A robot's drive wheel runs on a fixed axle that is pressed into a 20 mm hole in an 8 mm steel plate and sticks out of one side. All distances are outward from the plate's outboard face.

- Two 6004 bearings (20 mm bore, 12 wide) sit at 5 to 17 mm and 23 to 35 mm, with loose sleeves filling the gaps inside them.
- A self-locking KM4 nut, M20 × 1 and 6 mm thick, closes the stack at 35 mm.
- Tyre load at 19.5 mm: 900 N upward and 460 N along the floor.
- Belt pull at 49 mm: 600 N, in the same direction as the 460 N.
- Behind the plate, a guard wall slides up and down 3 mm from its inboard face.
- The wheel must come off outward, leaving the axle in place.
- 200 a year.

The axle is a cantilever, so I check it at the plate's face. Along the floor the moment is 460 × 19.5 + 600 × 49 = 38 N m, upward it is 18, together 42 N m. On a 20 mm section that is 54 MPa, comfortable for heat-treated 42CrMo4, turned from bar.

A press fit only 8 mm long shouldn't carry that moment alone. So the axle has a 30 mm head behind the plate, and the lock nut clamps head, plate, sleeves and inner rings into one stack. The head is 1.5 mm thick, which leaves 1.5 mm to the sliding guard.

The seat in the plate is 20.03 mm in diameter; beyond it the axle is 20 mm for the bearings. A relief 2 mm long and 18.4 in diameter starts at 32 mm, under the outer bearing, and the thread follows from 34 to 44 mm. The nut can therefore tighten right against the ring, which still has 9 mm of full seat.

The part in CadQuery (millimetres):

```python
"""Axle. z points outward from the plate's inboard face, so the brief's distances start at z = 8."""

import cadquery as cq

PRESS = 0.03
LEAD_IN = 0.5
FLAT_HEAD = 1.5  # thickness of the head, kept low for the sliding guard
CHEEK_T = 8
AXLE_D = 20
AXLE_HEAD_D = 30
AXLE_L = 52
AXLE_THREAD = 10


def pin_profile(head_d, head, steps):
    """Half section of a headed pin: the head lies under z = 0, then each (diameter, length) in turn; both ends are chamfered."""
    corners, z = [(0, -head), (head_d - 2 * LEAD_IN, -head), (head_d, LEAD_IN - head), (head_d, 0)], 0
    for d, length in steps:
        corners += [(d, z), (d, z + length)]
        z += length
    return corners[:-1] + [(d, z - LEAD_IN), (d - 2 * LEAD_IN, z), (0, z)]


AXLE_RELIEF = (18.4, 2)
AXLE = [(AXLE_D + PRESS, CHEEK_T), (AXLE_D, AXLE_L - CHEEK_T - AXLE_THREAD - AXLE_RELIEF[1]), AXLE_RELIEF, (AXLE_D, AXLE_THREAD)]  # M20 x 1 for a KM4 nut
profile = pin_profile(AXLE_HEAD_D, FLAT_HEAD, AXLE)

result = (
    cq.Workplane("XZ")
    .polyline([(d / 2, z) for d, z in profile])
    .close()
    .revolve(360, (0, 0, 0), (0, 1, 0))
)
```
